Power and encoder cables pass through the hollow joints of a robot inside a steel tube. As the joint turns, up to 160° each way, the cables twist and rub, and something must protect them from the tube. Lengths count from the tube's flanged end.

- Tube: bore 59 mm, length 153 mm, with a 2 mm chamfer at the flanged end and a square edge at the far end.
- Cable bundle: up to 23 mm across, and it must hang free.
- Ahead of the flange there is 7 mm of room. Screw heads 8.5 mm wide stand there on a 44 mm radius.
- Beyond the far end the space is open for 20 mm.
- It goes in from the flanged end after the tube is fitted, and must stay put without tools or glue.
- Warm, dry air; gears run close by.
- Two joints in each robot: 800 a year.

Cables that twist and rub need a slippery, rounded surface, so I take PTFE. At 800 a year it is simply turned from tube, with no mould to pay for.

The wall is 3.9 mm, which leaves a 51 mm bore, over twice the bundle's width. Both mouths are chamfered 2 mm where the cables lean on them.

It holds itself. A flange 69 mm across and 5 mm thick stops at the tube's face, inside the ring of screw heads. At the far end a barb stands 0.35 mm proud of the tube's bore on the radius. Going in, it is squeezed by 0.35 / 29.5 = 1.2%, which PTFE bears, and then springs out behind the square edge. Between flange and barb the body is 0.1 mm clear of the bore all round, so only the barb rubs on the way in. The barb tapers at its tip to start easily.

CAD program (CadQuery, mm):

```python
"""Main tube liner. Keeps the harness from chafing in a cable tube; its barb springs out past the tube's end.
Z runs along the tube from its flanged end, which lies at Z = 7, to its far end at Z = 160."""

import math
import cadquery as cq

DECK = (130, 156)
TUBE = (65, 59)
TUBE_FLANGE = (7, 12)
BARB, LINER_PLAY = 0.35, 0.1  # of the PTFE liners, on the radius


def broken(profile):
    """A profile's points (r, z); a third number chamfers that corner."""
    points = []
    for k, (r, z, *chamfer_size) in enumerate(profile):
        if not chamfer_size:
            points.append((r, z))
            continue
        for other in (profile[k - 1], profile[(k + 1) % len(profile)]):
            share = chamfer_size[0] / math.dist((r, z), other[:2])
            points.append((r + (other[0] - r) * share, z + (other[1] - z) * share))
    return points


bore, end = TUBE[1] / 2, DECK[1] + 4
profile = [(bore - 4, 2, 2), (bore + 5, 2, 1), (bore + 5, TUBE_FLANGE[0]), (bore + BARB, TUBE_FLANGE[0]), (bore + BARB, end + 2), (bore - 1, end + 7), (bore - 4, end + 7, 2)]
floor, mouth, z0, z1 = bore - LINER_PLAY, bore + BARB, TUBE_FLANGE[0] + 1, end + 0.3

waist = cq.Workplane("XY", origin=(0, 0, z0)).circle(mouth + 0.5).circle(floor).extrude(z1 - z0)

result = (
    cq.Workplane("XZ")
    .polyline(broken(profile))
    .close()
    .revolve(360, (0, 0, 0), (0, 1, 0))
    .cut(waist)
)
```
